Inside a steel switch box, a moulded fuse carrier has to stand clear of the floor, level with the switch beside it. This part is the stand.

- The carrier's underside lies 29.5 mm above the box floor.
- Two M4 screws come down through the carrier, 25 mm either side of the centre line. Their weld nuts have 6 mm centring collars and must sit below the carrier.
- The box floor is flat steel, 1.5 mm thick, not yet painted, and must not be pierced.
- Fuses lie on the centre line and 50 mm to each side. A fitter presses each in with up to 100 N, half of it on this carrier.
- Dry indoor air.
- 3,000 a year; no money for a press tool.

The carrier needs a flat top, two nuts and a firm hold on a floor with no holes. A strip of 2 mm DC01, 20 mm wide, laser cut and folded into a hat, gives all three. It needs no tool of its own.

The legs stand 35 mm from the centre line, 10 mm outside the screws. An outer fuse, 25 mm beyond the nearest screw, puts at most 50 x 75/50 = 75 N on it, a moment of 75 x 10 = 750 Nmm. The strip there, less its 6 mm hole, has a section modulus of 14 x 2²/6 = 9.3 mm³, so the stress is 80 MPa, well inside mild steel.

The feet turn outwards and end 52 mm from the centre. That leaves about 14 mm of flat on each for spot welds, open to the electrodes from above. The 6 mm holes centre the nuts' collars, and the nuts are welded on before the bridge goes into the box.

The model, in build123d:

```python
"""Load bridge. Its top, under the carrier, is z = 0, and the box floor is z = -29.5; y runs from the centre line.
BACK, FLOOR and DECK are heights above a plane 25 below the box."""

from math import radians, tan
from build123d import *

SKIN, PLATE = 1.5, 2  # sheet of the box; sheet of this bridge
M4_COLLAR = 6
BACK = 25
FLOOR = BACK + SKIN
PITCH = 50
DECK = 56


def bent(points, t, r=None):
    """Section of sheet t thick along a centre line; r is the inner radius, or one for each bend."""
    radii = r if isinstance(r, list) else [r or t] * (len(points) - 2)
    with BuildSketch() as section:
        with BuildLine():
            at = points[0]
            for a, corner, b, r in zip(points, map(Vector, points[1:]), points[2:], radii):
                before, after = (corner - a).normalized(), -(corner - b).normalized()
                setback = (r + t / 2) * tan(radians(before.get_angle(after)) / 2)
                Line(at, corner - before * setback)
                at = TangentArc(corner - before * setback, corner + after * setback, tangent=before) @ 1
            Line(at, points[-1])
        trace(line_width=t)
    return section.sketch


span = PITCH / 2

leg, foot = span + 10, FLOOR - DECK + PLATE / 2
with BuildPart() as p:
    with BuildSketch(Plane.YZ):
        half = [(leg, -PLATE / 2), (leg, foot), (leg + 17, foot)]
        add(bent([(-y, z) for y, z in reversed(half)] + half, PLATE))
    extrude(amount=10, both=True)
    with GridLocations(0, 2 * span, 1, 2):
        Hole(M4_COLLAR / 2)

result = p.part
```
